Seventeen leads rise through the middle of a robot's swing joint, and the grease around them must stay out. Design the fixed lining of that passage.

Take the underside of the swing reducer as z = 0, upward positive. The reducer has a 75 mm centring hole there, an O-ring round it, and four M6 threads on a 94 mm circle at 45°. Above it a gear with an 80 mm bore turns round your part. A shaft seal 75 x 95 x 10 sits in the turning deck from z 194 to 204, and its lip runs on your part. The deck's top is at z 210.

The leads would pack into about 47 mm but run loose, spread over 61 mm. They twist 180° either way at up to 140°/s, and need a rubber bush at each mouth. Make 400 a year.

Seal and centring hole both ask for 75 mm outside, so I turn one plain diameter of 74.96 mm from the flange to z 208. The bore is 66 mm. With 3 mm lost to the rubber bushes, 63 mm remains. The loose leads spread over 61 mm and would pack into 47, so they have room to move as they twist. The wall is then 4.5 mm, and the gear turns 2.5 mm clear of it.

At z = 0 an 8 mm flange, 110 mm across, covers the O-ring and takes the four M6 screws. The tube ends at z 214, 4 mm above the deck, so its upper bush sits clear of the deck. A 1 mm chamfer there would be too small to lead the seal's lip on: it would bring the end down only to 73 mm, where a 75 mm seal wants about 70.5, and the lip could fold as the deck comes down. So the chamfer is 2.25 mm deep and 6 mm long, which brings the end down to 70.5 mm and still ends 4 mm above the seal. It leaves an end face 1.2 mm wide under the bush's rim. The upper bush goes in after the deck, so that the lip meets the chamfer first.

The part is C45, turned from hollow bar, which saves boring out the middle. At 140°/s the lip sees only 0.09 m/s, so I leave the surface unhardened.

The model, in FreeCAD:

```python
"""Cable tube."""

import math
import FreeCAD as App
import Part
from FreeCAD import Vector


def polar(r, angle):
    return r * math.cos(math.radians(angle)), r * math.sin(math.radians(angle))


def ring(d, count, start=0):
    """Places evenly round a circle."""
    return [polar(d / 2, start + 360 * k / count) for k in range(count)]


CLEAR = {6: 6.6}
PLAY = 0.04
TUBE_SEAL_BORE = 75
TUBE_BORE, TUBE_LEN, TUBE_BOLTS = 66, 222, ring(94, 4, 45)

FLANGE_D, FLANGE_T = 110, 8
EDGE = 1
LEAD_IN, LEAD_IN_LEN = 2.25, 6  # the top's long chamfer leads the seal's lip on as the deck comes down; the upper bush goes in after that

bottom, top = -FLANGE_T, TUBE_LEN - FLANGE_T
flange_r = FLANGE_D / 2
r = (TUBE_SEAL_BORE - PLAY) / 2
bore_r = TUBE_BORE / 2

# (radius, z) corners, each side with z rising
OUTSIDE = [
    (flange_r - EDGE, bottom),
    (flange_r, bottom + EDGE),
    (flange_r, -EDGE),
    (flange_r - EDGE, 0),
    (r, 0),
    (r, top - LEAD_IN_LEN),
    (r - LEAD_IN, top),
]
INSIDE = [
    (bore_r + EDGE, bottom),
    (bore_r, bottom + EDGE),
    (bore_r, top - EDGE),
    (bore_r + EDGE, top),
]

points = [Vector(x, 0, z) for x, z in OUTSIDE + INSIDE[::-1]]
profile = Part.Face(Part.makePolygon(points + points[:1]))
body = profile.revolve(Vector(0, 0, 0), Vector(0, 0, 1), 360)

holes = [Part.makeCylinder(CLEAR[6] / 2, FLANGE_T, Vector(x, y, bottom)) for x, y in TUBE_BOLTS]

result = body.cut(holes)
Part.show(result)
```
